- The gripping surface in the palm of a prosthetic hand: it keeps a handle or bottle from slipping on the hard shell.
- Datum: wrist axis and the hand's rear plane; x to the fingers, z to the thumb.
- At x = 56 mm the shell's palm side stands 13.5 mm from the axis plane. It is nearly flat in the middle and curves away to the hand's edges at z = −46.5 and 36. The pad must follow the supplied shell surface.
- The shell's front edge crosses z = 0 at x = 72.3 and slants by 7.5°, farther forward on the thumb's side.
- The thumb's moving cover needs the area beyond z = 22 mm. It also stands on the palm behind the pad: its rim there runs through about x = 45, z = 12 and x = 48, z = 19.
- The fingers press an object on it with 88 N in all.
- Skin grease, sweat, dirt.
- 100 a year.

The pad needs friction and resistance to grease, so I choose nitrile rubber. The pressure is low, though a straight handle doesn't bear on the whole pad. One of 50 mm diameter touches a strip of about 3 × 30 mm in the flat middle of the palm, and 88 N over that is about 1 MPa. Nitrile rubber, with a tensile strength of 10 MPa or more, bears this well. A layer of 1 mm is therefore enough, and keeps the palm slim.

A flat sheet would have to be forced round the hand's edge and would pull at its glue there. I mould the pad to the shell instead, with both faces following the surface. Its outline is a plain rectangle seen square to the palm, so its sides stand parallel to the mould's opening and a two-part mould releases it.

The rectangle is turned by 7.5° to run parallel to the shell's front edge, and stops 1.2 mm behind it. Its rear edge stays about 1 mm clear of the thumb's cover. Across the hand it reaches from the thumb's web to where the palm rolls over its outer edge, since a handle lies across that width. A straight one bears on the middle only, as the palm falls away by 3 mm at the pad's outer end; that end grips what is held askew. Corners of 4 mm radius are harder to peel than sharp ones.

CAD program (CadQuery, mm):

```python
"""Palm pad. Follows the palm from the thumb's web to where it curves away, 4 mm short of the hand's outer edge."""

import math
import cadquery as cq

HAND_ROWS = [(0.2, -25.5, 25, -25, 25, 0, 2.1, 2.1), (7, -32.5, 29.5, -25.3, 25.3, 1, 2.5, 2.5), (16, -38, 33.5, -24, 25, 2, 2.9, 3),
             (28, -40.5, 35.9, -21, 25, 2, 3.2, 3.4), (42, -43.5, 36, -14.5, 25, 2, 4, 3.7), (56, -46.5, 36, -13.5, 24, 2, 4.1, 3.7),
             (68, -47, 34.6, -13.5, 22.6, 2, 5, 3.8), (80, -46.6, 33.6, -13.4, 19.2, 2, 5.6, 4.2), (92, -46, 33, -13, 14.2, 2, 5.6, 5.5)]
KNUCKLE_SLANT = 7.5
PALM_PAD, PALM_PAD_AT, PALM_PAD_CORNER = (25, 61, 1), (57, -11.5), 4
FAR = 150  # past everything that is cut
SLANT = math.radians(KNUCKLE_SLANT)
PALM_PAD_PLANE = cq.Plane(origin=(PALM_PAD_AT[0], 0, PALM_PAD_AT[1]), xDir=(math.cos(SLANT), 0, -math.sin(SLANT)), normal=(0, 1, 0))


def section(x, y0, y1, z0, z1, mid, below, above):
    """The outline across x, widest at the height mid. Fullness 2 is an ellipse, 6 nearly a rectangle."""
    y, half, edges, steps = (y0 + y1) / 2, (y1 - y0) / 2, [], 12
    for high, fullness in ((z1 - mid, above), (z0 - mid, below)):
        power = 2 / fullness
        turns = [k * math.pi / 400 for k in range(401)]
        rise = [math.sin(t) ** power if 0 < k < 400 else 0 for k, t in enumerate(turns)]
        fine = [cq.Vector(x, y + half * math.copysign(abs(math.cos(t)) ** power, math.cos(t)), mid + high * r) for t, r in zip(turns, rise)]
        run = [0]
        for a, b in zip(fine, fine[1:]):
            run.append(run[-1] + (b - a).Length)
        spots = [(sum(r <= s for r in run) - 1, s) for s in [run[-1] * k / steps for k in range(1, steps)]]
        points = [fine[0], *(fine[i] + (fine[i + 1] - fine[i]) * ((s - run[i]) / (run[i + 1] - run[i])) for i, s in spots), fine[-1]]
        ways = [cq.Vector(0, 0, math.copysign(run[-1] / steps, way * high)) for way in (1, -1)]
        edges.append(cq.Edge.makeSpline(points, tangents=ways, parameters=list(range(steps + 1)), scale=False))
    return cq.Wire.assembleEdges(edges)


def even(rows, count):
    """Rows at even steps, on curves that pass through the given ones without overshooting."""
    steps = [math.hypot(b[0] - a[0], max(abs(v - u) for u, v in zip(a[1:5], b[1:5]))) for a, b in zip(rows, rows[1:])]
    rates = [[(v - u) / h for u, v in zip(a, b)] for a, b, h in zip(rows, rows[1:], steps)]
    slopes = [rates[0], *([2 * p * q / (p + q) if p * q > 0 else 0 for p, q in zip(a, b)] for a, b in zip(rates, rates[1:])), rates[-1]]
    out = []
    for i in range(count):
        s, k = i * sum(steps) / (count - 1), 0
        while k < len(steps) - 1 and s > steps[k]:
            s, k = s - steps[k], k + 1
        t, h = s / steps[k], steps[k]
        out.append([(1 + 2 * t) * (1 - t) ** 2 * a + t * (1 - t) ** 2 * h * p + t * t * (3 - 2 * t) * b + t * t * (t - 1) * h * q
                    for a, b, p, q in zip(rows[k], rows[k + 1], slopes[k], slopes[k + 1])])
    return out


def inset(rows, wall):
    """The rows of the surface that lies one wall further in."""
    out = []
    for k, row in enumerate(rows):
        a, b = rows[max(k - 1, 0)], rows[min(k + 1, len(rows) - 1)]
        out.append((row[0], *(row[i] + wall * math.hypot(1, (b[i] - a[i]) / (b[0] - a[0])) * (1 if i % 2 else -1) for i in range(1, 5)), *row[5:]))
    return out


def body(rows, count=20):
    return cq.Workplane(obj=cq.Solid.makeLoft([section(*row) for row in even(rows, count)]))


def hand_body(wall=0):
    """The outside of the palm shell, or the surface a wall within it; with a negative wall it lies outside."""
    rows = inset(HAND_ROWS, wall) if wall else HAND_ROWS
    return body(rows).rotate((0, 0, 0), (1, 0, 0), 90)


length, width, thickness = PALM_PAD
result = (
    cq.Workplane(PALM_PAD_PLANE)
    .rect(length, width)
    .extrude(FAR)
    .edges("|Y")
    .fillet(PALM_PAD_CORNER)
    .intersect(hand_body(-thickness))
    .cut(hand_body())
)
```
